This table of a linear axis carries 100 kg and the drive on six guide blocks, 48 mm wide with M6 threads at 35 × 35, centred at x = 0 and ±167.5, y = ±99 from its middle; 300 are needed a year. The tool takes M8 screws at x = -190, -110, -30 and 50, y = ±99, with 8 mm dowels at x = -70, while the drive's 119.8 mm wide plate is clamped by M6 at 85 × 150 mm about (135, 33.5), its adjuster by M5 at (135 ± 36.5, -70.5), and its 78 mm round housing reaches down and slides 5.3 mm toward -y. The base's walls stand from y = ±125 outward, 3 mm above the blocks' tops; a grease block hangs by M6 at (-180, ±11), a flag by M3 at x = -76 ± 10, 10 mm up either side, and in a crash the two 20 × 24 mm strikers under one end, at y = ±60, each push with 6.35 kN.

Nearly all interfaces lie on two parallel faces, so the part is milled from 25 mm 6061-T6 plate, 430 × 283 mm. The thickness gives the tool's M8 threads full depth, and counterbores leave 13 mm under the block screws.

Rebates 5.5 mm deep along both sides clear the walls by 2.5 mm above and 1.5 mm beside. A recess 120 mm wide and 2 mm deep guides the drive plate with 0.1 mm a side. The opening below it is 82 × 87 mm: 2 mm round the housing, and 5 mm more on the side it retreats to.

Six 6 mm pins bear on the blocks of one rail and square the table to it. Strikers sit in seats 4 mm deep, whose shoulders take the crash instead of the screws: 6,350 N / (24 × 4 mm²) = 66 MPa. The shoulders' corners are relieved, so that square strikers seat fully.

The part in CadQuery (millimetres):

```python
"""Carriage. The origin is the middle of the face that lies on the blocks."""

import math
import cadquery as cq

PITCH = {3: 0.5, 4: 0.7, 5: 0.8, 6: 1, 8: 1.25}
CLEAR = {3: 3.4, 4: 4.5, 5: 5.5, 6: 6.6}
CBORE = {3: 6.5, 4: 8, 5: 10, 6: 11}
REAM_STOCK, REAM_RUN_OUT = 0.2, 2  # a blind reamed hole is drilled this much smaller and deeper
PIN_D, PIN_SEAT_D = 6, 5.97  # ISO 2338 m6 dowels, and their press seats in aluminium
RAIL_SEAT_Z = 57
SHOULDER_Y = 82
DOWEL_D = 8
BUMPER_Y = 60
BUMPER_Z = 93
RAIL_Y = 99
BLOCK_W = 48
BLOCK_H = 40
BLOCK_HOLES = 35
BLOCK_PITCH = 167.5
GREASE_BLOCK_DX = -180
GREASE_SCREW_PITCH = 22
MODULE = 2
TEETH = 25
TOOTH_PITCH = 20 / 3
FEED = TEETH * TOOTH_PITCH
PITCH_R = FEED / (2 * math.pi)
RACK_W = 24
RACK_BACK = RACK_W - MODULE  # from the pitch line
PITCH_Y = SHOULDER_Y - RACK_BACK
CAR_L, CAR_W, CAR_T, CAR_R = 430, 283, 25, 5
BELLY_W, REBATE_H = 247, 5.5
CAR_Z = RAIL_SEAT_Z + BLOCK_H
LOAD_L, LOAD_PITCH = 290, 80
LOAD_DOWEL_DEPTH = 12
LOAD_DX = (LOAD_L - CAR_L) / 2
RECESS_L, RECESS_DEPTH = 120, 2
DRIVE_DX = LOAD_L + RECESS_L / 2 - CAR_L / 2
BLOCK_GRIP = 13  # under the heads of the block screws
OPENING_W, OPENING_RUN = 82, 5  # for the bearing housing
DATUM_PITCH = 40
DATUM_DEPTH = 10
DRIVE_Y = PITCH_Y - PITCH_R
SQUARE = 20
SQUARE_TAP = 14
STRIKER_SEAT_W = 25
STRIKER_SEAT_DEPTH = 4
STRIKER_RELIEF_W = 7
SLOT_PITCH_X = 85
SLOT_PITCH_Y = 150
BAR_Y = -70.5
BAR_SCREW_PITCH = 73
FLAG_DX, FLAG_Z, FLAG_HOLES = -76, 107, 20
FLAG_TAP = 9


def row(pitch, count, middle=0):
    """Evenly spaced places about a middle."""
    return [middle + (i - (count - 1) / 2) * pitch for i in range(count)]


def tap_drill(d, depth):
    """Diameter and depth of the core hole under a blind thread."""
    return d - PITCH[d], depth + 3 * PITCH[d]


def pilot(d, depth):
    """Diameter and depth of the drilled hole under a blind reamed one."""
    return d - REAM_STOCK, depth + REAM_RUN_OUT


def stepped(start, points, bore, core):
    """Cutters for blind holes along the normal of start; bore and core are diameters and depths."""
    return (
        start.pushPoints(points).circle(bore[0] / 2).extrude(bore[1])
        .pushPoints(points).circle(core[0] / 2).extrude(core[1])
    )


RAIL_YS = row(2 * RAIL_Y, 2)
BUMPERS = [(y, BUMPER_Z) for y in row(2 * BUMPER_Y, 2)]
SLOTS = [(x, y) for y in row(SLOT_PITCH_Y, 2) for x in row(SLOT_PITCH_X, 2)]
BLOCKS = [(x, y) for x in row(BLOCK_PITCH, 3) for y in RAIL_YS]
BLOCK_SCREWS = [(x, y) for bx, by in BLOCKS for x in row(BLOCK_HOLES, 2, bx) for y in row(BLOCK_HOLES, 2, by)]
LOAD_HOLES = [(x, y) for y in RAIL_YS for x in row(LOAD_PITCH, 4, LOAD_DX)]
LOAD_DOWELS = [(LOAD_DX, y) for y in RAIL_YS]
DATUM_PINS = [(x, (BLOCK_W + PIN_D) / 2 - RAIL_Y) for mid in row(BLOCK_PITCH, 3) for x in row(DATUM_PITCH, 2, mid)]
OPENING_AT = (DRIVE_DX, DRIVE_Y - OPENING_RUN / 2)
CLAMP_SCREWS = [(DRIVE_DX + x, DRIVE_Y + y) for x, y in SLOTS]
BAR_SCREWS = [(x, BAR_Y) for x in row(BAR_SCREW_PITCH, 2, DRIVE_DX)]
STRIKERS = [(x, y) for x in row(CAR_L - SQUARE, 2) for y, _ in BUMPERS]
GREASE_SCREWS = [(GREASE_BLOCK_DX, y) for y in row(GREASE_SCREW_PITCH, 2)]

bottom = cq.Workplane("XY")
top = cq.Workplane("XY", origin=(0, 0, CAR_T))

carriage = (
    cq.Workplane("XY")
    .box(CAR_L, CAR_W, CAR_T, centered=(True, True, False))
    .edges("|Z").fillet(CAR_R)
)
# Rebates over the walls of the base
carriage = (
    carriage.copyWorkplane(bottom)
    .rarray(1, (CAR_W + BELLY_W) / 2, 1, 2)
    .rect(CAR_L, (CAR_W - BELLY_W) / 2)
    .cutBlind(REBATE_H)
)
# The recess guides the adjusting plate
carriage = (
    carriage.copyWorkplane(top)
    .pushPoints([(DRIVE_DX, 0)])
    .rect(RECESS_L, CAR_W)
    .cutBlind(-RECESS_DEPTH)
)
carriage = (
    carriage.copyWorkplane(bottom)
    .pushPoints([OPENING_AT])
    .slot2D(OPENING_RUN + OPENING_W, OPENING_W, 90)
    .cutBlind(CAR_T)
)
carriage = (
    carriage.copyWorkplane(top)
    .pushPoints(BLOCK_SCREWS).cboreHole(CLEAR[6], CBORE[6], CAR_T - BLOCK_GRIP)
    # M8 and reamed dowel holes for the load
    .pushPoints(LOAD_HOLES).hole(8)
    .pushPoints(LOAD_DOWELS).hole(DOWEL_D, LOAD_DOWEL_DEPTH)
    .pushPoints(LOAD_DOWELS).hole(*pilot(DOWEL_D, LOAD_DOWEL_DEPTH))
)
# Reamed for the pins that square it to the master rail
carriage = carriage.cut(stepped(bottom, DATUM_PINS, (PIN_SEAT_D, DATUM_DEPTH), pilot(PIN_D, DATUM_DEPTH)))
# M6 for the adjusting plate, M5 for the adjuster bar
carriage = (
    carriage.copyWorkplane(top)
    .pushPoints(CLAMP_SCREWS).hole(6)
    .pushPoints(BAR_SCREWS).hole(5)
)
# Seats of the strikers, with the corners of their shoulders relieved; M6 for them and the grease block
carriage = (
    carriage.copyWorkplane(bottom)
    .pushPoints(STRIKERS)
    .rect(SQUARE, STRIKER_SEAT_W)
    .cutBlind(STRIKER_SEAT_DEPTH)
    .rarray(CAR_L - 2 * SQUARE + STRIKER_RELIEF_W, 2 * BUMPER_Y, 2, 2)
    .slot2D(STRIKER_SEAT_W + STRIKER_RELIEF_W, STRIKER_RELIEF_W, 90)
    .cutBlind(STRIKER_SEAT_DEPTH)
)
for points, z in ((STRIKERS, STRIKER_SEAT_DEPTH), (GREASE_SCREWS, 0)):
    seat = cq.Workplane("XY", origin=(0, 0, z))
    carriage = carriage.cut(stepped(seat, points, (6, SQUARE_TAP), tap_drill(6, SQUARE_TAP)))
# M3 for the flag, on either side
side = cq.Workplane("XZ", origin=(FLAG_DX, CAR_W / 2, FLAG_Z - CAR_Z))
flag_holes = stepped(side, [(x, 0) for x in row(FLAG_HOLES, 2)], (3, FLAG_TAP), tap_drill(3, FLAG_TAP))
carriage = carriage.cut(flag_holes).cut(flag_holes.mirror("XZ"))

result = carriage
```
